- Covers the top, back and sides of a robot's nodding camera head, and moves with it. Datum: the nod axis; y to the rear, z up.
- Two side frames have their outer faces at x ±66, with M3 threads at y 4 and 18, z 30. They reach up to z 64 and back to y 31.
- A face plate closes the front: its rim is 183 wide and reaches z 78, just behind y -30.
- Camera leads bow back to y 48 at z 60.
- The head nods 20° down and 30° up in a fork, whose arms come up from below between the side frames: their outer faces are at x ±58, and they reach back to y 26. A fixed round collar of 80 mm diameter stands below, with its top at z -70.
- It comes off from behind for service, so its screws are undone from the sides.
- Touched by hands; dry rooms.
- Ten a year, with no money for a mould.

A closed, double-curved cover with bosses inside would need a mould with moving cores. At ten a year I print it in PA12 powder, then fill and paint it.

The wall is 4 mm. The hood is 194 wide and 96 deep, from y -30 to 66, which leaves room for the leads. Its front opening clears the face plate's rim by 0.5 mm all round.

The side frames stand well inside the skin. From each side a solid boss runs in to x 66 and lies on the frame. The two M3 screws sit at the bottom of 6.5 mm wells, with 4 mm of plastic under their heads, so short screws do and the clamped length is small. Outside, the boss ends in a rounded pad 20 wide.

The bottom is open for the fork. Its hem lies at z -47 in front and rises to about -17 at the back. Left level, the rear edge would swing to z -74 when the head looks up, into the collar.

The model, in build123d:

```python
"""Hood."""

import math
from build123d import *

CLEAR = {3: 3.4, 4: 4.5, 5: 5.5, 6: 6.6, 8: 9.0}
HORN_H = 9
ARM_X = 53
CHEEK_X, CHEEK_T = ARM_X + HORN_H, 4
HOOD_MID, HOOD_DROP, HOOD_FULL, HOOD_T = -15, 80, 0.76, 4
HOOD = [(-30, 96, 98), (-12, 97, 100), (8, 96, 99), (28, 92, 95), (46, 83, 87), (58, 71, 75), (66, 56, 60)]  # y, half width, rise
HOOD_HEM = [(-40, -47), (5, -47), (70, -15)]
EAR_X, EAR_Z, EAR_D, HOOD_SCREWS_Y = 95, 30, 20, (4, 18)
DOWN = (Align.CENTER, Align.CENTER, Align.MAX)
BOTH = (1, -1)
CORNERS = [(x, y) for y in (-1, 1) for x in BOTH]


def facing(origin, way):
    return Plane(origin=origin, z_dir=way).location


def bore(diameter, depth):
    """A hole down from each current location."""
    Cylinder(diameter / 2, depth, align=DOWN, mode=Mode.SUBTRACT)


def inset(rows, wall):
    """The rows of a loft, one wall further in, square to its slope."""
    out = []
    for k, row in enumerate(rows):
        a, b, c = rows[min(max(k - 1, 0), len(rows) - 3):][:3]
        shares = [(2 * row[0] - q[0] - r[0]) / ((p[0] - q[0]) * (p[0] - r[0])) for p, q, r in ((a, b, c), (b, c, a), (c, a, b))]
        slopes = [sum(share * v for share, v in zip(shares, values)) for values in zip(a[1:], b[1:], c[1:])]
        out.append((row[0], *(v - wall * math.hypot(1, slope) for v, slope in zip(row[1:], slopes))))
    return out


def arch(half, rise):
    """A section of the hood, about its widest line."""
    with BuildSketch() as outline:
        with BuildLine():
            for side, way in CORNERS:
                tip = rise if way > 0 else -HOOD_DROP - rise + HOOD[1][2]
                Bezier((side * half, 0), (side * half, HOOD_FULL * tip), (side * HOOD_FULL * half, tip), (0, tip))
        make_face()
    return Pos(0, HOOD_MID) * outline.sketch


def hood_body(rows):
    with BuildPart() as body:
        loft([Plane.XZ.offset(-y) * arch(half, rise) for y, half, rise in rows])
    return body.part


def under_hem():
    with BuildSketch(Plane.YZ) as section:
        with BuildLine():
            FilletPolyline(*HOOD_HEM, radius=60)
            Polyline(HOOD_HEM[-1], (HOOD_HEM[-1][0], -2 * HOOD_DROP), (HOOD_HEM[0][0], -2 * HOOD_DROP), HOOD_HEM[0])
        make_face()
    return section.sketch


inner = inset(HOOD, HOOD_T)
inner[0] = (inner[0][0] - 1, *inner[0][1:])
ear_y = sum(HOOD_SCREWS_Y) / 2
with BuildPart() as room:
    add(hood_body(inner))
    split(bisect_by=Plane.XZ.offset(HOOD_T - HOOD[-1][0]))
with BuildPart() as hood:
    add(hood_body(HOOD))
    add(room.part, mode=Mode.SUBTRACT)
    extrude(under_hem(), amount=2 * EAR_X, both=True, mode=Mode.SUBTRACT)
    for side in BOTH:
        with BuildSketch(Plane.YZ.offset(side * (CHEEK_X + CHEEK_T))):
            with Locations((ear_y, EAR_Z)):
                SlotCenterToCenter(HOOD_SCREWS_Y[1] - HOOD_SCREWS_Y[0], 11)
        extrude(amount=side * (EAR_X - 6 - CHEEK_X - CHEEK_T))
        with BuildSketch(Plane.YZ.offset(side * EAR_X)):
            with Locations((ear_y, EAR_Z)):
                SlotCenterToCenter(HOOD_SCREWS_Y[1] - HOOD_SCREWS_Y[0], EAR_D)
        extrude(amount=-side * 9)
        with Locations(*(facing((side * EAR_X, y, EAR_Z), (side, 0, 0)) for y in HOOD_SCREWS_Y)):
            bore(6.5, EAR_X - CHEEK_X - CHEEK_T - 4)
            bore(CLEAR[3], EAR_X - CHEEK_X)

result = hood.part
```
